Between the open shelf and the drawers of a painted bedside cabinet, a slim moulding hides the front edge of the shelf and carries a line round to the sides. Measured up from the foot of the case, the shelf edge runs from 372 to 387 mm, flush with the front of two posts at the ends of the 500 mm wide front; the top edge of a drawer face, at 368 mm, slides out directly beneath the moulding. It carries no load beyond knocks, must leave the shelf surface clear for books, meets side lengths at both corners, and is needed 2,000 times a year.

The drawer passing below sets the height. I make the moulding 16 mm high, level with the shelf at 387 mm and reaching down to 371. It covers the whole shelf edge and leaves 3 mm above the drawer face, enough for paint and a little play.

It is pine and stands out 12 mm, so it reads as a clear line. The two outer edges are eased to 1.5 mm, since paint wears off a sharp corner first.

The ends are mitred at 45 degrees through the case corners to meet the side lengths. With no load to carry, it needs only glue. The shelf edge alone gives a joint 15 mm high over most of the front, so I drill no holes and there are none to fill.

CAD program (CadQuery, mm):

```python
"""Front waist: the moulding over the shelf edge.

z = 0 is its mid-height, 379 mm above the foot of the case; y = 0 is its back, against the shelf edge.
"""

import cadquery as cq

WIDTH = 500
EASE = 1.5
WAIST_H = 16
WAIST_OUT = 12

length = WIDTH

waist = (
    cq.Workplane("XY", origin=(0, -WAIST_OUT, 0))
    .box(2 * length, WAIST_OUT, WAIST_H, centered=(True, False, True))
    .edges("|X and <Y")
    .fillet(EASE)
)

# The moulding stands out toward -y and is cut at 45 degrees through the case's corners
mitre = (
    cq.Workplane("XY")
    .polyline([
        (-length / 2 + WAIST_OUT, WAIST_OUT),
        (length / 2 - WAIST_OUT, WAIST_OUT),
        (length / 2 + 2 * WAIST_OUT, -2 * WAIST_OUT),
        (-length / 2 - 2 * WAIST_OUT, -2 * WAIST_OUT),
    ])
    .close()
    .extrude(WAIST_H, both=True)
)

result = waist.intersect(mitre)
```
